- Roll control surface for the right wing of a small UAV, moving ±20° about its hinge line.
- Datum: hinge line; x aft, z up, y outward from the wing root.
- The fixed flap ends at y = 344 and the wing tip starts at y = 603.
- The wing's rear face is at x = -1. At the hinge line the wing reaches from z = -7 to 13, and its trailing edge is 57 mm aft and 3 mm thick.
- Three hinge points, 3 mm thick and 13 mm long behind a 2.5 mm knuckle, sit at y = 370, 474 and 578.
- A control horn is fitted from below at x = 16, y = 396.5. Its base is 16 x 10 mm, its prongs are 2.5 mm thick and 8 mm wide, and it grips 12 mm of material against a plate of the same size.
- At 25 m/s the air needs 0.08 N m; a blocked servo pushes the horn with 29 N.

The section is the same along the whole span, so I cut it from foam with a hot wire, then rout and drill it. No mould is needed. It runs from y = 346 to 601.5, clear of flap and tip.

The nose is 3 mm high at the hinge line and bevelled back above and below. At 20° the upper corner, at x = 4 and z = 12.8, swings to 4 cos 20° - 12.8 sin 20° = -0.6 mm. It still clears the wing's face at -1 mm.

Each hinge seat is 16.5 mm deep, 1 mm more than the hinge point needs, with a 6 mm notch for the knuckle.

The tapering surfaces would tilt the horn. Two routed pockets, 17 × 11 mm, give flat seats at z = -4 and 8, exactly 12 mm apart, and a slot between them passes the prongs. In flight plain foam would be enough under them: 0.08 N m at the horn's 18 mm is 4.4 N, and would press it with 0.15 MPa at most.

A blocked servo is too much for plain foam. Its 29 N acts 14 mm below the lower seat, and 29 × 14 = 406 N mm tips the base with up to 6 × 406 / (10 × 16²) = 0.95 MPa, while such foam crushes at about 0.3 MPa. So a balsa block lies under horn and plate, 20 mm along x and 30 mm along y, centred on the horn, as deep as the section and with its grain upright. That way balsa bears about 5 MPa. It is glued into the foam before the pockets and the slot are routed, so the model shows foam and block as one solid.

The block hands the load on through its glued sides. The 29 N acts 20 mm below its middle, and its front and rear faces, 20 mm apart, carry that as 29 × 20 / 20 = 29 N each. On the smaller one, at the rear, this is 29 / (30 × 12.7) = 0.08 MPa in shear, where such foam bears about 0.2 MPa.

CAD program (FreeCAD, mm):

```python
"""Aileron right."""

import math
import FreeCAD as App
import Part
from FreeCAD import Vector

CHORD, THICK, CAMBER, CAMBER_AT, TRAILING_T = 280, 0.15, 0.02, 0.4, 3
HINGE_X = 223
NOSE_GAP = 0.6
AILERON_Y = (346, 601.5)
AILERON_HINGES = (370, 474, 578)
TAIL_T = 8
PIN_D = 3
PIN_L = 13
KNUCKLE = 2.5
HINGE_NOTCH = 6
PIN_SEAT_L = PIN_L + 1
HORN_T = 2.5
HORN_SEAT = TAIL_T / 2
HORN_BASE = (16, 10, 2.5)
HORN_BASE_X = 16
SPINE_W = 8
AILERON_GRIP = 12
AILERON_HORN_Y = 396.5


def pos(x, y, z):
    return App.Placement(Vector(x, y, z), App.Rotation())


BODY = App.Placement()
FLIP = App.Placement(Vector(0, 0, 0), App.Rotation(Vector(1, 0, 0), 180))


def surface(x, side):
    """Height of the wing's upper (1) or lower (-1) surface."""
    t = max(x, 0) / CHORD
    half = 5 * THICK * (0.2969 * math.sqrt(t) - 0.126 * t - 0.3516 * t ** 2 + 0.2843 * t ** 3 - 0.1036 * t ** 4)  # the NACA four-digit law
    camber = CAMBER * (1 - ((t - CAMBER_AT) / (CAMBER_AT if t < CAMBER_AT else 1 - CAMBER_AT)) ** 2)
    return CHORD * (camber + side * half) + side * t * TRAILING_T / 2


def hinge_holes(frame, places, way):
    """Where hinge points run aft (1) or forward (-1) from a hinge line, along z."""
    turn = App.Rotation(Vector(0, 1, 0), 90 * way)
    return [frame * App.Placement(Vector(0, y, 0), turn) for y in places]


def hinge_notches(frame, places):
    """Room for the knuckles of hinge points."""
    notch = Part.makeCylinder(HINGE_NOTCH / 2, 4 * TAIL_T, Vector(0, 0, -2 * TAIL_T))
    return [notch.transformed((frame * pos(0, y, 0)).toMatrix()) for y in places]


def hinge_seats(frame, places, way):
    pin = Part.makeCylinder(PIN_D / 2, KNUCKLE + PIN_SEAT_L)
    pins = [pin.transformed(hole.toMatrix()) for hole in hinge_holes(frame, places, way)]
    return hinge_notches(frame, places) + pins


TRAILING_X = CHORD - HINGE_X
TRAILING_CORNERS = [(TRAILING_X, TRAILING_T / 2), (TRAILING_X, -TRAILING_T / 2)]


def horn_slot(frame):
    x, r, z = SPINE_W / 2, HORN_T / 2, -2 * TAIL_T
    outline = [
        Part.LineSegment(Vector(-x, -r, z), Vector(x, -r, z)),
        Part.Arc(Vector(x, -r, z), Vector(x + r, 0, z), Vector(x, r, z)),
        Part.LineSegment(Vector(x, r, z), Vector(-x, r, z)),
        Part.Arc(Vector(-x, r, z), Vector(-x - r, 0, z), Vector(-x, -r, z)),
    ]
    face = Part.Face(Part.Wire([curve.toShape() for curve in outline]))
    slot = face.extrude(Vector(0, 0, 4 * TAIL_T))
    return slot.transformed((frame * pos(HORN_BASE_X, 0, 0)).toMatrix())


AILERON_BEVELS = (4, 2.4)  # the nose is bevelled back this far above and below, for the throw
AILERON_SECTION = [(NOSE_GAP, 1.5), (AILERON_BEVELS[0], surface(HINGE_X + AILERON_BEVELS[0], 1)), *TRAILING_CORNERS,
                   (AILERON_BEVELS[1], surface(HINGE_X + AILERON_BEVELS[1], -1)), (NOSE_GAP, -1.5)]
HORN_POCKET = (HORN_BASE[0] + 1, HORN_BASE[1] + 1)


def make_aileron_right():
    """Foam and, centred on the horn, a balsa block of 20 x 30, as deep as the section: glued in before routing, so both are one solid."""
    horn = pos(0, AILERON_HORN_Y, 0) * FLIP
    points = [Vector(x, AILERON_Y[1], z) for x, z in AILERON_SECTION]
    section = Part.Face(Part.makePolygon(points + points[:1]))
    aileron = section.extrude(Vector(0, AILERON_Y[0] - AILERON_Y[1], 0))
    cuts = hinge_seats(BODY, AILERON_HINGES, 1) + [horn_slot(horn)]

    length, width = HORN_POCKET
    pocket = Part.makeBox(length, width, TAIL_T, Vector(-length / 2, -width / 2, 0))
    pocket = pocket.makeFillet(HORN_T / 2, [e for e in pocket.Edges if e.BoundBox.ZLength > TAIL_T / 2])
    for seat in (horn * pos(HORN_BASE_X, 0, HORN_SEAT), horn * pos(HORN_BASE_X, 0, HORN_SEAT - AILERON_GRIP) * FLIP):
        cuts.append(pocket.transformed(seat.toMatrix()))  # flat seats for horn and plate
    return aileron.cut(cuts).removeSplitter()


result = make_aileron_right()
Part.show(result)
```
